This is the body of a thumb-worked hand pipette, hung on the index finger and wiped with ethanol; 20,000 are needed a year. Heights run from its lower end: a tip holder screws in from below (M22 × 1, 23.1 mm flange seated at 16 mm), then a spring housing (M20 × 1, 8 mm of thread) whose sprung ring stops at 90 mm while a 7.2 mm collar passes through; from above comes an M20 × 0.75 sleeve, its skirt ending at 93.25 mm and needing a stop 0.75 mm lower, with an O-ring at 117.5 mm in a 17.7 mm groove (1.5 mm cord). Beside these, 14.8 mm off the axis, runs a 3.6 mm ejector rod with its spring seated at 50.5 mm and a thumb bar that must stop at 78.5 mm, and a label window is centred at 44.2 mm; the thumb presses 35 N on the axis or 45 N on the ejector. The rod's barbed lower end takes the fork of an ejector sleeve, whose two cheeks, 8.6 mm across, slide in a gap in the mouth's side; two 3 mm wide tongues on the bar snap through the spring's shelf and keep the bar from rising out.

Threads at both ends, a side channel and a finger hook in one piece call for moulding at this volume, and ABS suits a wiped, unheated body. The barrel is 26.5 mm across, which leaves 2.25 mm outside the M22 thread, except beside the channel. The bore above that thread is at most 20.87 mm, so its core can unscrew through the thread's crests.

A 2.5 mm web at 90 mm stops the sprung ring below and the sleeve's skirt above; its 9 mm hole passes the collar. The upper well measures 20.3 mm at the O-ring and squeezes it 13%.

In the channel, a 2 mm shelf carries the spring and guides the rod in a 3.9 mm hole. The spring's room is narrower than the bar's, which leaves shoulders at 78.5 mm for the bar to land on.

The hook is most stressed near 21 mm from the axis, where it measures 19.5 × 3.6 mm. With the ejector's 45 N acting 12 mm further out, it sees 540/42 = 13 MPa.

The part in CadQuery (millimetres):

```python
"""Handle."""

import math
import cadquery as cq

DRAFT = 0.55  # degrees, on the long faces that a core or a mould half slides along
SLOPE = math.tan(math.radians(DRAFT))
PLAY = 0.2  # on the diameter of moulded guides
SNUG = 0.1  # round the window and at the catches
BARREL_R = 13.25
CHANNEL_H, CHANNEL_BACK, CHANNEL_LEAN = 104.5, 18.7, 0.8  # the back leans out toward the top, degrees
FLANK_ANGLE, BACK_R, BACK_EDGE_R, EDGE_R = 21, 50, 2, 0.4
HEAD_TOP = [(14.5, 122.1), (6, 124.3), (-4, 126), (-15, 127.5), (-26, 128.9), (-32, 127.8), (-36, 124.8), (-38.3, 121), (-39.5, 116)]
HEAD_H = 132  # the blank that the top is cut from
HOOK_DROOP = [(-38.4, 117), (-36, 121.1), (-32, 124.2), (-27, 125.3)]  # the tip ends in a land of about 1
HOOK_ROOT = [(21, 124.7), (17, 122.6), (14.4, 119.2), (13, 113.5)]
HOOK_ROOT_W, HOOK_TIP_W, HOOK_TIP_R, CROWN = 23, 16, 7, 0.2  # widths on the axis and at the tip
MOUTH_D, MOUTH_H = 23.5, 16
CONE_THREAD = 22
CONE_THREAD_H = 12.5
SEAT_THREAD = 20
SEAT_THREAD_H = 16
WEB_Z, WEB_T, WEB_HOLE = 90, 2.5, 9
TRIM_THREAD = 20
TRIM_THREAD_H = 9
WELL_MOUTH_D, WELL_MOUTH_Z, WELL_LEAD = 20.9, 122, 1  # leads the friction ring in
SEAT_THREAD_Z = WEB_Z - SEAT_THREAD_H
ROD_X, SHELF_Z, SHELF_T, SHOULDER_Z = 14.8, 48.5, 2, 78.5
BAR_ROOM = (SHOULDER_Z, 11.85, 18.55, 11.25, FLANK_ANGLE)  # its core leaves a drafted flat up the barrel, behind the bar
SPRING_ROOM = (SHELF_Z + SHELF_T, 12.15, 17.45, 5.2, 0)  # narrower than the bar, which lands on the shoulders beside it
LATCH_ROOM = (SHELF_Z, 12.6, 16.95, 11.3, FLANK_ANGLE)
ROOM_R, ROD_HOLE_D, LATCH_GAP_W, LATCH_GAP_LEAD = 0.8, 3.9, 9, 1.2
WINDOW_Z, WINDOW_L, WINDOW_W, WINDOW_FLOOR = 44.2, 26, 10.6, 11.25
OPENING_L, OPENING_W = 24, 6.2
TONGUE_X = 14.4
TONGUE_Y = 5
TONGUE_W = 3
TONGUE_T = 1.3
TONGUE_HOOK = 0.75
WINDOW_PLANE = cq.Plane(origin=(0, -WINDOW_FLOOR, WINDOW_Z), xDir=(0, 0, 1), normal=(0, -1, 0))  # on the handle
BORE_CORNER_R = 0.4


def wedge(z, front, back, flank, slant=FLANK_ANGLE, corner_r=ROOM_R):
    """A section between two slanted flanks, which lie `flank` from the handle's axis."""
    angle = math.radians(slant)
    near, far = ((flank - x * math.sin(angle)) / math.cos(angle) for x in (front, back))
    points = [(front, -near), (back, -far), (back, far), (front, near), (front, -near)]
    return cq.Sketch().polygon(points).vertices().fillet(corner_r).moved(cq.Location((0, 0, z)))


def channel_room(room, end):
    """A cored room of the channel, which opens with draft from its floor to the height `end`."""
    z, front, back, flank, slant = room
    grow = abs(end - z) * SLOPE
    return (
        cq.Workplane("XY")
        .placeSketch(wedge(*room), wedge(end, front - grow, back + grow, flank + grow, slant, ROOM_R + grow))
        .loft(ruled=True)
    )


def bore_radius(z):
    """The handle's bore between its two lower threads."""
    return SEAT_THREAD / 2 + (SEAT_THREAD_Z - z) * SLOPE


def lower_bore():
    """Mouth, thread for the tip cone, and thread for the spring seat under the web."""
    step = MOUTH_H + CONE_THREAD_H
    return (
        cq.Workplane("XZ")
        .moveTo(0, 0)
        .lineTo(MOUTH_D / 2 + MOUTH_H * SLOPE, 0)
        .lineTo(MOUTH_D / 2, MOUTH_H)
        .lineTo(CONE_THREAD / 2, MOUTH_H)
        .lineTo(CONE_THREAD / 2, step)
        .lineTo(bore_radius(step), step)
        .lineTo(SEAT_THREAD / 2, SEAT_THREAD_Z)
        .lineTo(SEAT_THREAD / 2, WEB_Z - BORE_CORNER_R)
        .tangentArcPoint((-BORE_CORNER_R, BORE_CORNER_R))
        .lineTo(0, WEB_Z)
        .close()
        .revolve(360, (0, 0, 0), (0, 1, 0))
    )


def upper_bore():
    """Hole in the web, thread for the calibration sleeve, and the well that the sleeve's head closes."""
    r, floor, well, lead = TRIM_THREAD / 2, WEB_Z + WEB_T, WEB_Z + WEB_T + TRIM_THREAD_H, WELL_MOUTH_Z - WELL_LEAD
    return (
        cq.Workplane("XZ")
        .moveTo(0, WEB_Z)
        .lineTo(WEB_HOLE / 2, WEB_Z)
        .lineTo(WEB_HOLE / 2 + WEB_T * SLOPE, floor)
        .lineTo(r - BORE_CORNER_R, floor)
        .tangentArcPoint((BORE_CORNER_R, BORE_CORNER_R))
        .lineTo(r, well)
        .lineTo(r + (lead - well) * SLOPE, lead)
        .lineTo(WELL_MOUTH_D / 2, WELL_MOUTH_Z)
        .lineTo(WELL_MOUTH_D / 2 + (HEAD_H - WELL_MOUTH_Z) * SLOPE, HEAD_H)
        .lineTo(0, HEAD_H)
        .close()
        .revolve(360, (0, 0, 0), (0, 1, 0))
    )


def shelf_holes():
    """A hole for the pusher's rod, and a slot for each of its tongues to snap through."""
    slot = TONGUE_T + TONGUE_HOOK + SNUG
    return (
        cq.Workplane("XY", origin=(0, 0, SHELF_Z))
        .pushPoints([(ROD_X, 0)])
        .circle(ROD_HOLE_D / 2)
        .pushPoints([(TONGUE_X, side * (TONGUE_Y + SNUG - slot / 2)) for side in (1, -1)])
        .rect(TONGUE_W + 2 * PLAY, slot)
        .extrude(SHELF_T)
    )


def latch_gap():
    """Opens the mouth into the channel; its flared sides steer the ejector sleeve's cheeks, and so its fork onto the rod's barb."""
    top, foot = LATCH_GAP_W / 2, LATCH_GAP_W / 2 + MOUTH_H * SLOPE
    side = [(foot + LATCH_GAP_LEAD, 0), (foot, 1.5 * LATCH_GAP_LEAD), (top, MOUTH_H)]
    outline = side + [(-y, z) for y, z in reversed(side)]
    return cq.Workplane("YZ", origin=(MOUTH_D / 2, 0, 0)).polyline(outline).close().extrude(2, both=True)


def hook_section(y):
    """What lies above the hook's underside at y: the root flares round the barrel, the droop is crowned."""
    crown = CROWN * (2 * y / HOOK_ROOT_W) ** 2
    line = [(x - crown, z + crown) for x, z in HOOK_DROOP] + [(-math.sqrt(r * r - y * y), z) for r, z in HOOK_ROOT]
    return (
        cq.Workplane("XZ")
        .workplane(offset=y)
        .spline(line)
        .lineTo(0, line[-1][1])
        .lineTo(0, 135)
        .lineTo(-42, 135)
        .lineTo(-42, line[0][1])
        .close()
        .val()
    )


def roof_section(y):
    """What lies above the crowned top of barrel and hook at y."""
    crown = CROWN * (2 * y / HOOK_ROOT_W) ** 2
    line = [(x + crown, z - crown) for x, z in HEAD_TOP]
    return (
        cq.Workplane("XZ")
        .workplane(offset=y)
        .spline(line)
        .lineTo(-45, line[-1][1])
        .lineTo(-45, 140)
        .lineTo(line[0][0], 140)
        .close()
        .val()
    )


def finger_hook():
    tip_x, tip_z = HOOK_DROOP[0]
    plan = (
        cq.Workplane("XY")
        .polyline([(-1, HOOK_ROOT_W / 2), (-41, HOOK_TIP_W / 2), (-41, -HOOK_TIP_W / 2), (-1, -HOOK_ROOT_W / 2)])
        .close()
        .extrude(HEAD_H)
    )
    # Round the tip's corners
    corners = (
        cq.Workplane(cq.Plane(origin=(tip_x, 0, tip_z + CROWN), xDir=(0, 1, 0), normal=(1, 0, -0.4)))
        .moveTo(0, 0)
        .lineTo(HOOK_TIP_W / 2 + 1 - HOOK_TIP_R, 0)
        .tangentArcPoint((HOOK_TIP_R, HOOK_TIP_R))
        .lineTo(15, HOOK_TIP_R)
        .lineTo(15, -HOOK_TIP_R)
        .lineTo(0, -HOOK_TIP_R)
        .mirrorY()
        .extrude(5, both=True)
    )
    hook = cq.Solid.makeLoft([hook_section(y) for y in (-12, 0, 12)])
    return cq.Workplane(obj=hook).intersect(plan).cut(corners)


angle = math.radians(FLANK_ANGLE)
tangent = (BARREL_R * math.sin(angle), BARREL_R * math.cos(angle))

# Barrel and channel: a teardrop, cut off by the leaning, crowned back
lean = math.radians(CHANNEL_LEAN)
back = cq.Workplane(
    cq.Plane(origin=(CHANNEL_BACK - BACK_R, 0, 0), xDir=(0, 1, 0), normal=(math.sin(lean), 0, math.cos(lean)))
).cylinder(3 * CHANNEL_H, BACK_R)
handle = (
    cq.Workplane("XY")
    .moveTo(*tangent)
    .threePointArc((-BARREL_R, 0), (tangent[0], -tangent[1]))
    .lineTo(BARREL_R / math.sin(angle), 0)
    .close()
    .extrude(CHANNEL_H)
    .intersect(back)
)
handle = handle.edges().filter(lambda e: e.Length() > CHANNEL_H - 1 and e.Center().x > BARREL_R).fillet(BACK_EDGE_R)
handle = handle.edges("<Z").fillet(EDGE_R)
handle = handle.edges(">Z").fillet(2 * EDGE_R)
handle = handle.union(
    cq.Workplane("XY", origin=(0, 0, CHANNEL_H - 2)).circle(BARREL_R).extrude(HEAD_H - CHANNEL_H + 2)
)

# Finger hook and sloping top
handle = handle.union(finger_hook())
handle = handle.cut(cq.Workplane(obj=cq.Solid.makeLoft([roof_section(y) for y in (-14, 0, 14)])))

# Bores from both ends, and the channel's rooms with a shelf for the spring
handle = handle.cut(lower_bore()).cut(upper_bore())
handle = handle.cut(channel_room(BAR_ROOM, HEAD_H)).cut(channel_room(SPRING_ROOM, SHOULDER_Z)).cut(shelf_holes())
handle = handle.cut(channel_room(LATCH_ROOM, 0)).cut(latch_gap())

# Soften the edges that the hand meets: round the top, and under the hook's flanks
roof = handle.faces("%BSPLINE").filter(lambda f: f.Center().z > CHANNEL_H).sort(lambda f: f.Area())[-1].val()
handle = handle.newObject(roof.outerWire().Edges()).fillet(EDGE_R)
handle = (
    handle.edges()
    .filter(lambda e: e.Length() > 30 and e.Center().x < -BARREL_R and abs(e.Center().y) > HOOK_TIP_W / 2)
    .sort(lambda e: e.Center().z)[:2]
    .fillet(EDGE_R)
)

# Window: recess and opening
draft = 2 * 3 * SLOPE
recess = (
    cq.Workplane(WINDOW_PLANE)
    .rect(WINDOW_L, WINDOW_W)
    .workplane(offset=3)
    .rect(WINDOW_L + draft, WINDOW_W + draft)
    .loft(ruled=True)
)
opening = (
    cq.Workplane(WINDOW_PLANE)
    .rect(OPENING_L, OPENING_W)
    .workplane(offset=-3)
    .rect(OPENING_L - draft, OPENING_W - draft)
    .loft(ruled=True)
)
handle = handle.cut(recess).cut(opening)

result = handle
```
